- Job: keeps the foot of a seabed crawler's folding mast in place while the mast stands upright.
- Datum: the mast's axis, at the top of its base plate.
- Mast: tube of 40, its lower end 4 above the plate. It pivots 126 above the plate; when it folds, its foot swings out to the rear and must pass freely.
- Upright, the tube must touch at the front without play, and have little at the side.
- On one side stands a gusset, its face 21.6 from the axis, with a 4 mm fillet at its root. There the gusset itself catches the foot.
- Base plate: aluminium, 12 thick; it can be tapped. It reaches 70 forward and 54 to the free side. Two M8 countersunk screws hold it on the mast's centre line, 37.5 forward of the axis and 30 behind it; their heads are 18 wide and flush.
- Load: 0.9 kN from the foot, forward or to the free side.
- Surf and sand; 20 a year.

Only the front and one side need metal, and the rear must stay open. The stop is therefore a C cut by laser from 10 mm aluminium plate, 72 across, and anodised.

Its slot is 40.6 wide, so the tube has 0.3 a side. The round end is shifted back by 0.3, which puts its front nominally on the tube. The screws' holes leave 0.25 each way, so the stop is pushed against the upright tube before they are tightened; that takes out the play. Being 10 thick on a plate that lies 4 below the tube's end, it holds the last 6 mm of the mast.

The gusset's side is cut off straight at 17.3. The root's fillet begins at 17.6, so the stop lies flat.

Five M5 screws on a 58 circle sit round the loaded side. With roughly 5 kN of preload each and a friction of 0.15 they hold 3.8 kN against 0.9. Behind the slot 15.7 mm of metal is left for them. The front two straddle the plate's front M8 head, and their threads clear it by 1 mm. The stop covers part of that head, so the M8 screw is tightened first.

CAD program (CadQuery, mm):

```python
"""Mast stop. The upright mast's foot lies in it, and swings out of it to the rear."""

import cadquery as cq

MAST_D = 40
STOP_D, STOP_T, STOP_PCD, STOP_PLAY = 72, 10, 58, 0.3
CLEARANCE = {3: 3.4, 4: 4.5, 5: 5.5, 6: 6.6, 8: 9}

r = MAST_D / 2 + STOP_PLAY

mast_slot = (
    cq.Workplane("XY")
    .center(0, STOP_PLAY + STOP_D / 2)
    .slot2D(STOP_D + 2 * r, 2 * r, 90)
    .extrude(STOP_T)
)
open_side = cq.Workplane("XY").box(STOP_D, STOP_D, STOP_T, centered=(False, True, False)).translate((r - 3, 0, 0))

stop = (
    cq.Workplane("XY")
    .circle(STOP_D / 2)
    .extrude(STOP_T)
    .cut(mast_slot)
    .cut(open_side)
    .faces(">Z")
    .workplane(origin=(0, 0, STOP_T))
    .polarArray(STOP_PCD / 2, 152, 34, 5, fill=False)
    .hole(CLEARANCE[5])
)

result = stop
```
